An electronics box on a robot needs its lid sealed against coolant mist and fibre dust. The lid comes off now and then for service.

The box is 220 × 150 mm outside, with 8 mm corner radii and walls 4 mm thick. Datum: the middle of its rim. Screw bosses 12 mm across stand at (±103, ±68), level with the rim. On each, a 7 mm collar rises 2 mm higher, and the lid stops on these four collars. M4 screws go into them. The lid is flat aluminium, only 2 mm thick, so the seal must not bow it between the screws.

Design the seal that fills this gap. We need 400 a year.

The gap is fixed at 2 mm by the collars, so the seal's squeeze depends only on its free thickness. Closed-cell NBR foam of 3 mm is pressed by a third. That is enough to follow small errors in the rim. Solid rubber would push much harder for the same squeeze.

Even this foam bows a 2 mm lid held only at its corners. Pressed by a third, a medium grade pushes back with about 0.05 N/mm², or 0.2 N per mm of a strip 4 mm wide. Take the lid as an aluminium beam 150 mm wide, free to tilt at its screws 206 mm apart, with a strip along each side. The full push would lift its middle by 5 × 0.4 × 206⁴ / (384 × 70,000 × 100) = 1.3 mm. The foam slackens as the lid rises, so it settles at about 0.65 mm, and only 0.35 mm of the 1 mm squeeze is left there. So the lid's designer is asked for a lid 4 mm thick in place of the 2 mm one, and this seal relies on it. It is eight times as stiff and bows by only about 0.15 mm, which leaves 0.85 mm of the squeeze at its middle. M4 screws 10 mm long still reach 6 mm into the collars. The collars set the same 2 mm gap under either lid, so the seal's own sizes don't change.

The outside matches the box, 220 × 150 mm with 8 mm corners. Along the walls the seal is a strip 4 mm wide, as wide as the rim that carries it. At each corner it widens to 13 mm and covers the screw boss, so the screws stay outside the sealed room. Four 7 mm holes fit over the collars, which also hold the soft strip in place while the lid goes on.

It is cut by laser from sheet in one piece, with no joint to leak and no tool to pay for.

The model, in build123d:

```python
"""Converter gasket."""

from build123d import *

def grid(xs, ys):
    return [(x, y) for x in xs for y in ys]


RDC_SIZE = (220, 150, 50)
RDC_LID_SCREWS = grid((-103, 103), (-68, 68))
RDC_WALL = 4
RDC_BOSS = 12
RDC_GASKET = 3
RDC_COLLAR = 7
(WALL_X, WALL_Y), (BOSS_X, BOSS_Y) = [size / 2 - RDC_WALL for size in RDC_SIZE[:2]], [v - RDC_BOSS / 2 for v in RDC_LID_SCREWS[-1]]
GASKET_WINDOW = [(side * x, side * y) for side in (1, -1) for x, y in ((WALL_X, -BOSS_Y), (WALL_X, BOSS_Y), (BOSS_X, BOSS_Y), (BOSS_X, WALL_Y), (-BOSS_X, WALL_Y), (-BOSS_X, BOSS_Y))]  # inside the lid's screws

with BuildPart() as gasket:
    with BuildSketch():
        RectangleRounded(*RDC_SIZE[:2], 8)
        Polygon(*GASKET_WINDOW, align=None, mode=Mode.SUBTRACT)
        with Locations(RDC_LID_SCREWS):
            Circle(RDC_COLLAR / 2, mode=Mode.SUBTRACT)
    extrude(amount=RDC_GASKET)

result = gasket.part
```
